- Datum: the tube's lower end, on the axis; z up, sizes in mm.
- Job: body of a telescopic leg. It holds motor and ball screw: 900 N push or pull, 2,600 N pull at a stop.
- Yoke below: 51 recess, 1 deep, to be sealed from rain; M3 threads on a 41 circle, ±60° and ±120° from x.
- Motor: 26 across, face at z 74, 14 boss, three M2.5 threads on a 19 circle.
- Coupling: 19 across; set screws at z 84.5 and 96.5, facing x.
- Bearing pair: 26 across, z 107 to 123, under a cap threaded M33 × 1.
- Bronze bush: 34 bore, slides between z 45 and 100.
- Sensor board: 43 × 10 × 0.8, centred at z 58.5 on the −x side, within the bush; its wires rise from the yoke 17.8 off the axis.
- Bellows cuff: 48.7 bore, z 21.5 to 31.5.
- 150 a year.

Motor, coupling and bearings share one axis, so I turn the tube with bores stepped from both ends, then mill and drill the openings. The smallest ring, 31.5 mm outside and 26 mm inside, has 248 mm²: 2,600 / 248 = 10.5 MPa. Aluminium is ample and light; nickel plating gives the bronze bush a harder surface to run on.

- **Guide:** 33.92 mm outside leaves the bush 0.08 mm of play.
- **Bearings:** the tube ends 0.5 mm below their top, so the cap clamps them and not the tube.
- **Motor wall:** 4 mm thick. Three flutes in the bore bring a drill chuck within 25 mm of it.
- **Sensor channel:** its floor is only 0.75 mm thick over the motor, so the board's M2 screw goes into the motor wall.
- **Coupling:** two 5 mm holes let a key reach the set screws.
- **Lower end:** an O-ring groove seals the face. Four long M3 screws pass through to the yoke, with their heads on the step under the bellows, out of the rain.

The model, in build123d:

```python
"""Drive tube. Its lower end lies at z 61 here, so every height is 61 mm more than in the brief."""

from build123d import *

GUIDE_PLAY = 0.08
SLIP = 0.15
PITCH = {2: 0.4, 2.5: 0.45, 3: 0.5, 4: 0.7, 5: 0.8, 8: 1.25}  # coarse threads
FINE = 1  # pitch of all larger threads
SEAT_D, SEAT_L = 49, 10  # under the rubber cuffs
NECK_D, NECK_Z = 51, 61
FLANGE_D, FLANGE_Z, FLANGE_TOP = 58, 73, 82.5
TIE_R = 20.5
TIE_ANGLES = (60, 120, 240, 300)
TIE_HOLE = 3.4
TIE_Z = FLANGE_TOP + SEAT_L
SEAL_D = 46
SEAL_CORD = 1.5
SEAL_GROOVE = 2
SEAL_DEEP = 1.15
MOTOR_BORE = 26.5
MOTOR_Z = 135
MOTOR_WALL = 4
MOTOR_BOSS = 14
MOTOR_R = 9.5
MOTOR_HOLE = 2.7
MOTOR_ANGLES = (0, 120, 240)
FLUTE_D, FLUTE_TOP = 11, 110  # three flutes in the motor's bore let a chuck get near enough to drill its screw holes
COUPLING_L = 18
COUPLING_Z = 142.5
HUB_L = 6
KEY_HOLE = 5
BEARING_D = 26
BEARING_W = 8
BEARING_Z = 168
SHOULDER_D = 24
BEARING_TOP = BEARING_Z + 2 * BEARING_W
GUIDE_D = 34
CAP_M = 33
CAP_THREAD_Z = 171
RELIEF = 2.5
TUBE_TOP = BEARING_TOP - 0.5  # the cap bears on the outer rings
BUSH_Z = 118
MAGNET_T = 3
CHANNEL_W = 11
CHANNEL_FLOOR = 14
CHANNEL_Z = 93
CHANNEL_TOP = 147
DUCT_D = 7
DUCT_R = 17.8
SENSOR_M = 2
SENSOR_TAP = 4
SENSOR_Z = BUSH_Z + MAGNET_T / 2
SENSOR_SCREW = MOTOR_Z + MOTOR_WALL / 2 - SENSOR_Z
UP = (Align.CENTER, Align.CENTER, Align.MIN)
DOWN = (Align.CENTER, Align.CENTER, Align.MAX)


def steps(z, *lengths):
    """Outline (radius, height) of a stepped round from z: each length is (diameter, where it ends)."""
    points = []
    for d, end in lengths:
        points += [(d / 2, z), (d / 2, end)]
        z = end
    return points


def section(outside, inside=None):
    """Half section between two rising outlines."""
    inside = inside or [(0, outside[0][1]), (0, outside[-1][1])]
    with BuildSketch(Plane.XZ) as half:
        Polygon(*outside, *inside[::-1], align=None)
    return half.sketch


def polar(r, angles, z=0):
    return [Rot(Z=a) * Pos(r, 0, z) for a in angles]


def radial(r, angle, z):
    """A place on a round face, its z pointing outward."""
    return Rot(Z=angle) * Pos(r, 0, z) * Rot(Y=90)


def tap_drill(m):
    return round(m - PITCH.get(m, FINE), 2 if m < 3 else 1)


def drill_depth(m, thread):
    return thread + 2 * PITCH.get(m, FINE)


def tapped(m, thread, drilled=None):
    Cylinder(m / 2, thread, align=DOWN, mode=Mode.SUBTRACT)
    Cylinder(tap_drill(m) / 2, drilled or drill_depth(m, thread), align=DOWN, mode=Mode.SUBTRACT)


def seal_groove(bore, z):
    outside, inside = [steps(z, (bore + SEAL_CORD + side * SEAL_GROOVE, z + SEAL_DEEP)) for side in (1, -1)]
    revolve(section(outside, inside), Axis.Z, mode=Mode.SUBTRACT)


SENSOR = radial(CHANNEL_FLOOR, 180, SENSOR_Z) * Rot(Z=180)
HUB_SCREW_ZS = (COUPLING_Z + HUB_L / 2, COUPLING_Z + COUPLING_L - HUB_L / 2)
TUBE_OUT = steps(NECK_Z, (NECK_D - SLIP, FLANGE_Z), (FLANGE_D, FLANGE_TOP), (SEAT_D, TIE_Z), (GUIDE_D - GUIDE_PLAY, CAP_THREAD_Z - RELIEF), (CAP_M - 1.5, CAP_THREAD_Z), (CAP_M, TUBE_TOP))
TUBE_IN = steps(NECK_Z, (MOTOR_BORE, MOTOR_Z), (MOTOR_BOSS, MOTOR_Z + MOTOR_WALL), (SHOULDER_D, BEARING_Z), (BEARING_D, TUBE_TOP))

with BuildPart() as tube:
    revolve(section(TUBE_OUT, TUBE_IN), Axis.Z)
    seal_groove(SEAL_D, NECK_Z)
    with Locations(polar(TIE_R, TIE_ANGLES, TIE_Z)):
        Hole(TIE_HOLE / 2)
    with Locations(polar(MOTOR_R, MOTOR_ANGLES, MOTOR_Z)):
        Hole(MOTOR_HOLE / 2, 2 * MOTOR_WALL)
    with Locations(polar(MOTOR_R, MOTOR_ANGLES, NECK_Z)):
        Hole(FLUTE_D / 2, FLUTE_TOP - NECK_Z)
    with BuildSketch(radial(CHANNEL_FLOOR, 180, (CHANNEL_Z + CHANNEL_TOP) / 2)):  # for the sensor board
        SlotOverall(CHANNEL_TOP - CHANNEL_Z, CHANNEL_W)
    extrude(amount=GUIDE_D, mode=Mode.SUBTRACT)
    with Locations((-DUCT_R, 0, NECK_Z)):  # for its wires
        Cylinder(DUCT_D / 2, CHANNEL_Z + DUCT_D / 2 - NECK_Z, align=UP, mode=Mode.SUBTRACT)
    with Locations(SENSOR * Pos(X=SENSOR_SCREW)):
        tapped(SENSOR_M, SENSOR_TAP)
    with Locations([radial(0, 0, z) for z in HUB_SCREW_ZS]):  # a key reaches the coupling here
        Cylinder(KEY_HOLE / 2, GUIDE_D, align=UP, mode=Mode.SUBTRACT)

result = tube.part
```
